- Anchors the fixed end of a needle spring that returns a flute key.
- The spring is 0.6 mm stainless wire, parallel to the key's hinge and 3.8 mm above the rib. It is fed through from behind until its flattened end, 1.2 mm wide, wedges.
- The spring's free end, 17.5 mm away, pushes sideways on the key with about 1 N.
- The rib is nickel silver, 0.6 mm thick and curved to the flute's tube, which is 19.8 mm across, with a 2.1 mm hole for locating this part.
- A hinge tube, 3.8 mm across, turns overhead with its axis 8.0 mm above the rib. Nothing may touch it.
- The spring must be replaceable; the anchor itself stays for life.
- 3 per flute: 3,000 a year.

All this part does is hold a wire, so it is a plain pin, turned from nickel silver, cross-drilled and soldered to the rib.

The underside of the hinge tube is 8.0 − 1.9 = 6.1 mm above the rib. The post stops at 4.9 mm, which clears the tube by 1.2 mm and still leaves 0.8 mm of metal above the wire's hole. A 0.5 mm chamfer takes the sharp edge off the top.

The diameter is 3 mm, and so is the length of hole that holds the wire against a moment of 1 N × 17.5 mm. The hole is 0.6 mm, the size of the wire, so that the flattened end can't follow it through and wedges instead. A worn spring is pushed out backwards.

A spigot, 2 mm across and 0.6 mm long, fills the rib's thickness and places the post for soldering.

The model, in FreeCAD:

```python
"""Spring post."""

import FreeCAD as App
import Part
from FreeCAD import Vector

TUBE_D = 19.8
TUBE_R = TUBE_D / 2
STEM_D = 3
SPIGOT_D = 2
RIB_T = 0.6
RIB_TOP = TUBE_R + RIB_T
NEEDLE_D = 0.6  # wire
NEEDLE_R = 14.3

NEEDLE_H = NEEDLE_R - RIB_TOP
SPRING_POST_H = NEEDLE_H + 1.1


def spring_post_blank():
    top, stem = SPRING_POST_H, STEM_D / 2
    shank = Part.makeCylinder(stem, top - 0.5)
    tip = Part.makeCone(stem, stem - 0.5, 0.5, Vector(0, 0, top - 0.5))
    spigot = Part.makeCylinder(SPIGOT_D / 2, RIB_T, Vector(0, 0, -RIB_T))
    return shank.multiFuse([tip, spigot])


wire_hole = Part.makeCylinder(NEEDLE_D / 2, 2 * STEM_D, Vector(-STEM_D, 0, NEEDLE_H), Vector(1, 0, 0))

result = spring_post_blank().cut(wire_hole)
Part.show(result)
```
